- Keeps water out of an outdoor connector (IP68) along two paths: round the cable's jacket, and between the gland and the housing.
- Jackets from 5 to 7.4 mm must pass freely while the gland is open.
- Datum: the floor of the housing's mouth. The mouth is 11.6 across and 4.0 deep, opening to 12.1 at its edge. Four notches cut 2.0 into its wall from the rear.
- A clamp ring closes the mouth at 4.0. Its bore is 10.8, widening to 11.06 over 14.8 of length. Its twelve fingers move in by up to 1.44 where a cone bears on them, near their ends.
- Nothing hard should touch the cable.
- -40 to +85 °C for years, and it must spring back when undone.
- 1,000,000 a year.

Two leak paths give two zones in one silicone moulding, which stays elastic from -40 to +85 °C.

The front is a plug, 11.6 across and 4.8 long, that the clamp ring squeezes into the 4.0 mouth. Two beads stand 0.4 proud of it. The front one lies well ahead of the notches; the second one's crest only just clears them, so the front bead is the one to rely on.

The sleeve behind is 14.8 long and fills the clamp ring's bore, so the fingers press on rubber along their whole length. Its 7.5 bore passes a 7.4 jacket. On a 5.0 jacket, the closed fingers leave about 33 mm² for rubber that began at 52, so it is forced against the cable.

It is compression moulded, parted at the plug's shoulder, so flash stays off the beads. That shoulder is only 0.4 wide, which is all the clamp ring has to push on.

The part in CadQuery (millimetres):

```python
"""Cable seal."""

from math import radians, tan
import cadquery as cq

DRAFT = 0.5
SLOPE = tan(radians(DRAFT))
BODY_L = 12.0
MOUTH_D = 11.6
MOUTH_L = 4.0
THREAD_L = 10.0
CROWN_L = 2.0
CROWN_X = BODY_L + THREAD_L
HOUSING_END = CROWN_X + CROWN_L
MOUTH_X = HOUSING_END - MOUTH_L
CLAMP_L = 14.8
SEAL_BORE, SEAL_D, SEAL_LEAD_IN = 7.5, 10.8, 0.4
PLUG_BORE, PLUG_SQUEEZE, BEAD_H, BEAD_W, BEADS_AT = 8.0, 0.8, 0.4, 1.0, (1.0, 2.3)  # the plug that fills the housing's mouth
PLUG_L, SEAL_X = MOUTH_L + PLUG_SQUEEZE, MOUTH_X - PLUG_SQUEEZE / 2
SEAL_L, SEAL_END_D = HOUSING_END + CLAMP_L + SEAL_LEAD_IN - SEAL_X, SEAL_D + 2 * SLOPE * CLAMP_L


def half_section(*points):
    """Outline through (x, diameter) points, above the X axis."""
    return cq.Workplane("XY").polyline([(x, d / 2) for x, d in points]).close()


seal = half_section(
    (0, PLUG_BORE), (PLUG_L, SEAL_BORE), (SEAL_L - SEAL_LEAD_IN, SEAL_BORE), (SEAL_L, SEAL_BORE + 2 * SEAL_LEAD_IN),
    (SEAL_L, SEAL_END_D - 2 * SEAL_LEAD_IN), (SEAL_L - SEAL_LEAD_IN, SEAL_END_D), (PLUG_L, SEAL_D), (PLUG_L, MOUTH_D), (0, MOUTH_D),
).revolve(360, (0, 0, 0), (1, 0, 0))

beads = (
    cq.Workplane("XY")
    .pushPoints([(x, MOUTH_D / 2 + BEAD_H - BEAD_W / 2) for x in BEADS_AT])
    .circle(BEAD_W / 2)
    .revolve(360, (0, 0, 0), (1, 0, 0))
)

result = seal.union(beads)
```
